- First gear in the turning drive of a welding arm's base: takes the servo's torque to a larger wheel.
- Datum: the servo's flange, on its axis, looking along the shaft.
- Shaft: 16 mm, 5 mm key, ends at 42.
- Wheel: module 1.5, 66 teeth, 20° spur, axis 66 mm away, teeth from 29 to 43.
- The pinion turns in a 40 mm bore that is 49 deep.
- Torque is 3.2 N m steady and 8 N m at peak, in both directions, at up to 4,400 rpm.
- It must not creep along the shaft.
- Runs in grease, two shifts a day.
- One per arm, 40 a year.

An axis distance of 66 mm with 66 teeth of module 1.5 leaves 22 teeth, a ratio of 3:1. The tips measure 36 mm, so they clear the 40 mm bore by 2 mm.

At peak the tooth force is 8 / 0.0165 = 485 N. Over a 14 mm face with a form factor of 0.33 this is about 70 MPa at the root. Steel 42CrMo4, tempered as sold, carries that without hardening after cutting, which would distort the teeth.

The toothed part is 16 mm long, 1 mm more than the wheel on each side, so small errors in height cost no contact. A 28 mm hub adds 14 mm towards the motor. It is smaller than the 29.25 mm root circle, so the hob runs out over it.

The blank is turned, hobbed and broached for the key. An M5 set screw opposite the key stops it creeping.

CAD program (build123d, mm):

```python
"""J1 pinion. Z = 0 is its toothed end, 44 mm from the servo's flange; Z points back to the motor."""

import math
from collections import namedtuple
from build123d import *

UP, DOWN, RIGHT, LEFT, BACK, FRONT = (Vector(v) for v in [(0, 0, 1), (0, 0, -1), (1, 0, 0), (-1, 0, 0), (0, 1, 0), (0, -1, 0)])
ON = (Align.CENTER, Align.CENTER, Align.MIN)
SIDES = (-1, 1)
PITCH = {3: 0.5, 4: 0.7, 5: 0.8, 6: 1, 8: 1.25, 10: 1.5, 12: 1.75, 16: 2, 20: 2.5}
GEAR_EDGE = 0.3
Servo = namedtuple("Servo", "frame flange pilot pcd screw screws shaft shaft_l key stator brake encoder nose")
J1_SERVO = Servo(80, 8, 70, 90, 6, 4, 16, 42, 5, 112, 35, 22, 3)
J1_MODULE = 1.5
J1_PINION_TEETH = 22
J1_FACE = 14
J1_HUB = (28, 14)
Holes = namedtuple("Holes", "spots way d depth kind through sink pitch runout", defaults=[0, 0])  # way points out of the metal


def tapped(spots, way, screw, depth, through=False, fine=0):
    return Holes(spots, way, screw, depth, "tap", through, None, fine or PITCH[screw])


def facing(at, way):
    return Plane(origin=at, x_dir=BACK if abs(way.X) > 0.99 else RIGHT if abs(way.X) < 0.01 else UP, z_dir=way)


def cutter(*points):
    """What a tool takes away under a face, from its outline (diameter, depth)."""
    return Solid.revolve(Face(Wire.make_polygon([(d / 2, 0, -z) for d, z in [(0, 0), *points, (0, points[-1][1])]])), 360, Axis.Z)


def bore(at, way, d, depth, lead_in=0):
    """A round seat, sunk from a face."""
    add(facing(at, way) * cutter(*[(d + 2 * lead_in, 0)] * (lead_in > 0), (d, lead_in), (d, depth)), mode=Mode.SUBTRACT)


def drill(*patterns):
    holes = []
    for h in patterns:
        mouth, tip = [(h.d, 0)], []
        if h.kind == "countersink":
            mouth = [(h.sink[0], 0), (h.d, (h.sink[0] - h.d) / 2)]
        elif h.sink:
            mouth = [(h.sink[0], 0), h.sink, (h.d, h.sink[1])]
        if h.kind == "tap" and not h.through:
            tip = [(h.d - h.pitch, h.depth + k * h.pitch) for k in (0, 2)]
        elif h.runout:
            tip = [(h.d, h.depth + h.runout)]
        elif h.kind == "ream" and not h.through:
            tip = [(h.d - 0.2, h.depth + k) for k in (0, 1)]
        hole = cutter(*mouth, (h.d, h.depth), *tip)
        holes += [facing(spot, h.way) * hole for spot in h.spots]
    if holes:
        add(holes, mode=Mode.SUBTRACT)


def keyed(d, key, play=0.0, z=0):
    """Section of a shaft with its DIN 6885 key, or with a flat if it has none."""
    with BuildSketch(Plane.XY.offset(z)) as section:
        Circle(d / 2)
        with Locations((d / 2, 0)):
            if key:
                Rectangle(0.8 * key + 4 * play, key)
            else:
                Rectangle(2, d, mode=Mode.SUBTRACT)
    return section.sketch


def involute(module, teeth, backlash=0.08):
    """Outline of a 20 degree spur gear with a tooth on +x."""
    pressure = math.radians(20)
    pitch, unroll = module * teeth / 2, lambda a: math.tan(a) - a
    base, root, tip = pitch * math.cos(pressure), pitch - 1.25 * module, pitch + module
    half = lambda r: (math.pi * module / 2 - backlash) / (2 * pitch) + unroll(pressure) - unroll(math.acos(min(base / r, 1)))
    at = lambda r, k, side: Vector(r, 0).rotate(Axis.Z, 360 * k / teeth + side * math.degrees(half(r)))
    low, edges = max(base, root), []
    for k in range(teeth):
        for side in SIDES:
            edges.append(Edge.make_three_point_arc(at(low, k, side), at((low + tip) / 2, k, side), at(tip, k, side)))
            if low > root:
                edges.append(Edge.make_line(at(root, k, side), at(low, k, side)))
        edges += [Edge.make_line(at(tip, k, -1), at(tip, k, 1)), Edge.make_line(at(root, k, 1), at(root, k + 1, -1))]
    return Face(Wire(edges))


J1_PINION_L = J1_FACE + 2 + J1_HUB[1]
J1_PINION_HOLES = [tapped([Vector(-J1_HUB[0] / 2, 0, J1_PINION_L - J1_HUB[1] / 2)], LEFT, 5, 8, True)]

with BuildPart() as pinion:
    extrude(involute(J1_MODULE, J1_PINION_TEETH), amount=J1_PINION_L - J1_HUB[1])
    Cylinder(J1_HUB[0] / 2, J1_PINION_L, align=ON)
    bore((0, 0, J1_PINION_L), UP, J1_SERVO.shaft, J1_PINION_L, GEAR_EDGE)
    extrude(keyed(J1_SERVO.shaft, J1_SERVO.key, 0.15), amount=J1_PINION_L, mode=Mode.SUBTRACT)
    drill(*J1_PINION_HOLES)

result = pinion.part
```
